The foot carries a robot arm's first joint and lets its supply cable in. Datum: arm axis on the bench face; X runs through the dowels.

- Bench: four M8 threads on a 132 mm circle at 45° to X; 8 mm dowels at X = ±68, standing 6 mm proud.
- Joint: shoulder at Z = 80, 110 mm across; a 117 mm housing turns 0.5 mm above it. Below the shoulder hangs a 105.9 mm spigot, 13 mm long, stepped to 104.9 mm after 7.8 mm for its O-ring. It has twelve radial M4 threads 5 mm down, the first at 15°, and a 3 mm key pin at +X, 3 mm down.
- A 10 mm wide rubber band for a 114 mm collar hides those screws.
- Supply socket facing +Y at Y = 76, Z = 27: 22 mm opening, two M3 at 30 mm centres.
- Underside closed by a 123 x 3 mm cover on a 1 mm gasket, squeezed to 0.8 mm, with four M3 on a 114 mm circle, first at 20°.
- Peak load 210 N m tilting, 204 N m twisting.
- Splashes; 2,000 a year.

A hollow, flared body with a socket boss would waste most of a billet, and 2,000 a year pays for a metal die. I cast it in A356 with the heavy rim up, under risers, then machine the sole, mouth, screw pockets and socket face and paint the rest.

The cast cavity narrows from 108 to 102 mm, about 2° a side, so its core draws out through the sole. The outside flares from 117 mm at the joint to 149 mm at the bench. Tilting about that edge loads the two far screws with 210 / (2 x 0.121) = 870 N each, little for an M8. Their heads sit in pockets open to the outside, on 11 mm of metal. At their inner edges the cover's recess thins that to 6.5 mm, and it cuts 0.5 mm into the screw holes, just outside the gasket.

One dowel enters a round hole and the other a 9 mm slot, so their spacing can't bind. The mouth is bored 106 mm, then 105 mm for the O-ring, which thus passes the screw holes and key slot untouched. A 4.5 mm recess keeps the cover 0.7 mm clear of the bench.

CAD program (CadQuery, mm):

```python
"""Foot."""

from math import radians, tan

import cadquery as cq

SHOULDER_HEIGHT = 147
LEAD_IN = 0.5
CAST_STOCK = 1.5
PITCH = {3: 0.5, 4: 0.7, 5: 0.8, 6: 1, 8: 1.25}
CLEARANCE = {3: 3.4, 4: 4.5, 6: 6.6, 8: 9, 10: 11}
SUNK_HEAD = 2.24  # ISO 10642, in diameters
DOWEL_DEPTH = 7
FOOT_THREAD = 8.5
SUNK = 0.2  # countersunk heads lie this far under the face
RING_WALL = 1.5
SPIGOT_NOSE = 3
SEAM_STEP, SEAL_RAMP = 0.5, 30  # the O-ring has a smaller bore of its own, so it passes the screw holes and the key slot untouched
RAMP_LENGTH = SEAM_STEP / tan(radians(SEAL_RAMP))
KEY_WAY = 3.2
KEY_SLOT = 5

# The large joint, which stands on the foot
END_R, OUTPUT, RING = 58.5, 72, 10
SPIGOT_R, SEAM_SCREWS, SCREW = 53, 12, 4
SEAT = RING / 2 - OUTPUT
COLLAR_R = END_R - RING_WALL
SPIGOT, SEAM_LAND = RING + SPIGOT_NOSE, RING - 2
SEAM_SEAL_R = SPIGOT_R - SEAM_STEP

FOOT_TOP = SHOULDER_HEIGHT + SEAT
FOOT_R, FOOT_RIM = 74.5, 8
FOOT_FLARE = [(68, 16), (62.5, 30), (59.8, 50)]  # radius, height
FOOT_BORE_R, FOOT_BOSS_ROOT = 54, 2.5
FOOT_CIRCLE_R, FOOT_SEAT, FOOT_POCKET = 66, 11, 17
FOOT_DOWEL, FOOT_DOWEL_R, FOOT_DOWEL_SLOT = 8, 68, 9  # one hole and one slot
FOOT_COVER_R = 61.5
FOOT_COVER_CIRCLE_R = 57
FOOT_RECESS = 4.5
SOCKET_Y = 76
SOCKET_Z = 27
SOCKET_BOSS = 48
SOCKET_HOLE_R = 11
SOCKET_SCREWS = 30


def profile(*points):
    """A section of (radius, z) points, revolved about Z."""
    return cq.Workplane("XZ").polyline(points).close().revolve(360, (0, 0, 0), (0, 1, 0))


def band(inner_r, outer_r, z0, z1):
    return profile((inner_r, z0), (outer_r, z0), (outer_r, z1), (inner_r, z1))


def tap_drill_depth(d, depth):
    return depth + 3 * PITCH[d]


def tapped(places, d, depth):
    """Blind threads along the normal of the workplane, with their tapping holes."""
    threads = places.circle(d / 2).extrude(depth)
    drilled = places.circle((d - PITCH[d]) / 2).extrude(tap_drill_depth(d, depth))
    return threads.union(drilled)


def countersunk(d, depth):
    """The hole for a countersunk screw along X, whose head ends at x = 0."""
    head_r, hole_r = SUNK_HEAD * d / 2, CLEARANCE[d] / 2
    return (
        cq.Workplane("XY")
        .polyline([
            (1.5 * SUNK, 0), (1.5 * SUNK, head_r + 1.5 * SUNK),
            (hole_r - head_r, hole_r), (-depth, hole_r), (-depth, 0),
        ])
        .close()
        .revolve(360, (0, 0, 0), (1, 0, 0))
    )


def mouth_cuts():
    """Bore, screw holes and key slot of a mouth whose end face is z = 0."""
    bore = profile(
        (0, 3), (END_R, 3), (END_R, 0), (SPIGOT_R + LEAD_IN, 0), (SPIGOT_R, -LEAD_IN), (SPIGOT_R, -SEAM_LAND),
        (SEAM_SEAL_R, -SEAM_LAND - RAMP_LENGTH), (SEAM_SEAL_R, -SPIGOT - 1), (0, -SPIGOT - 1),
    )
    screw = countersunk(SCREW, 6).val()
    screws = (
        cq.Workplane("XY", origin=(0, 0, -RING / 2))
        .polarArray(COLLAR_R - SUNK, 180 / SEAM_SCREWS, 360, SEAM_SCREWS)
        .eachpoint(lambda place: screw.moved(place), True)
    )
    key = cq.Workplane("XY").center(COLLAR_R - 2, 0).rect(8, KEY_WAY).extrude(-KEY_SLOT)
    return bore.union(screws).union(key)


def foot_room():
    low, high = -CAST_STOCK, FOOT_TOP + CAST_STOCK
    return profile((0, low), (FOOT_BORE_R, low), (SPIGOT_R - 2, high), (0, high))


def foot_pockets():
    return (
        cq.Workplane("XY", origin=(0, 0, FOOT_SEAT))
        .polarArray(FOOT_CIRCLE_R + 11.2, 45, 360, 4)
        .slot2D(20 + FOOT_POCKET, FOOT_POCKET)
        .extrude(FOOT_TOP)
    )


def foot_casting():
    neck, stock = FOOT_TOP - RING, CAST_STOCK
    body = (
        cq.Workplane("XZ")
        .moveTo(FOOT_R - 0.3, FOOT_RIM)
        .spline([*FOOT_FLARE, (END_R, neck)], includeCurrent=True)
        .lineTo(COLLAR_R + 1.1, FOOT_TOP + stock)
        .lineTo(0, FOOT_TOP + stock)
        .lineTo(0, -stock)
        .lineTo(FOOT_R, -stock)
        .close()
        .revolve(360, (0, 0, 0), (0, 1, 0))
    )
    half, top = SOCKET_BOSS / 2, SOCKET_Z + 20
    boss = (
        cq.Workplane("XZ")
        .polyline([(-half, -stock), (half, -stock), (half - 2, top), (2 - half, top)])
        .close()
        .extrude(-SOCKET_Y)
        .edges("|Y and >Z")
        .fillet(7)
    )
    # The root of the boss is the curved seam where it meets the flare
    return (
        body.union(boss)
        .edges(cq.selectors.BoxSelector((-half - 1, 50, 0), (half + 1, SOCKET_Y - 1, top + 1)))
        .filter(lambda e: e.geomType() != "LINE")
        .fillet(FOOT_BOSS_ROOT)
        .cut(foot_room())
    )


foot = (
    foot_casting()
    .cut(cq.Workplane("XY").rect(4 * FOOT_R, 4 * FOOT_R).extrude(-2 * CAST_STOCK))
    .cut(cq.Workplane("XY").circle(FOOT_COVER_R + 0.5).extrude(FOOT_RECESS))
    .cut(band(COLLAR_R, FOOT_R, FOOT_TOP - RING, FOOT_TOP + 3))
    .cut(mouth_cuts().translate((0, 0, FOOT_TOP)))
    .cut(foot_pockets())
)

screw_holes = cq.Workplane("XY").polarArray(FOOT_CIRCLE_R, 45, 360, 4).circle(CLEARANCE[8] / 2).extrude(FOOT_TOP)
dowel_hole = cq.Workplane("XY").center(FOOT_DOWEL_R, 0).circle(FOOT_DOWEL / 2).extrude(DOWEL_DEPTH + 0.5)
dowel_slot = (
    cq.Workplane("XY").center(-FOOT_DOWEL_R, 0).slot2D(FOOT_DOWEL_SLOT, FOOT_DOWEL).extrude(DOWEL_DEPTH + 0.5)
)
foot = foot.cut(screw_holes).cut(dowel_hole).cut(dowel_slot)

cover_screws = cq.Workplane("XY", origin=(0, 0, FOOT_RECESS)).polarArray(FOOT_COVER_CIRCLE_R, 20, 360, 4)
socket_screws = cq.Workplane("XZ", origin=(0, SOCKET_Y, SOCKET_Z)).pushPoints(
    [(side * SOCKET_SCREWS / 2, 0) for side in (1, -1)]
)
socket_hole = cq.Workplane("XZ", origin=(0, SOCKET_Y, SOCKET_Z)).circle(SOCKET_HOLE_R).extrude(30)
foot = (
    foot.cut(tapped(cover_screws, 3, FOOT_THREAD))
    .cut(tapped(socket_screws, 3, FOOT_THREAD))
    .cut(socket_hole)
)

result = foot
```
